- Two of these hold a wall lamp on its bracket. They are seen from the room and done up by hand.
- Datum: the front face of the lamp's cover.
- An M4 steel stud stands 6 mm out of that face, through a 4.5 mm hole in 1 mm sheet with a 3 mm steel disc behind.
- Worst load: a 40 N pull on the lamp's arm gives 18.8 N m about a rest 45 mm below the studs, so about 210 N in each.
- The stud's end must not show, and the nut must pull down on the cover before the stud bottoms.
- Gloss black, indoor, 40,000 a year.

A closed, rounded nut hides the stud's end and suits the fingers. I make it a 10 mm ball on a 7 mm foot, 10.5 mm high in all.

The foot covers the 4.5 mm hole with 1.25 mm to spare all round. At 210 N it presses on the sheet with about 9 MPa, which is nothing for either metal.

The M4 thread is 7.1 mm deep, so the 6 mm stud stops 1.1 mm short of its end. The 3.3 mm drilling goes on to 8.2 mm to give the tap room, and still leaves the ball closed.

Free-cutting brass C360 suits a small turned and tapped part. The ball is formed on the bar; then the piece is turned round, and the foot is faced, drilled and tapped. Tumbling and gloss black lacquer finish it.

CAD program (CadQuery, mm):

```python
"""Ball nut."""

import cadquery as cq

STUD_D = 4
BALL_D, BALL_Z, BALL_FOOT_D = 10, 5.5, 7
BALL_THREAD_L, BALL_DRILL_D, BALL_DRILL_L = 7.1, 3.3, 8.2  # M4

ball = cq.Workplane("XY", origin=(0, 0, BALL_Z)).sphere(BALL_D / 2)

result = (
    cq.Workplane("XY")
    .circle(BALL_FOOT_D / 2)
    .extrude(BALL_Z)
    .union(ball)
    .faces("<Z")
    .workplane()
    .cboreHole(BALL_DRILL_D, STUD_D, BALL_THREAD_L, BALL_DRILL_L)
)
```
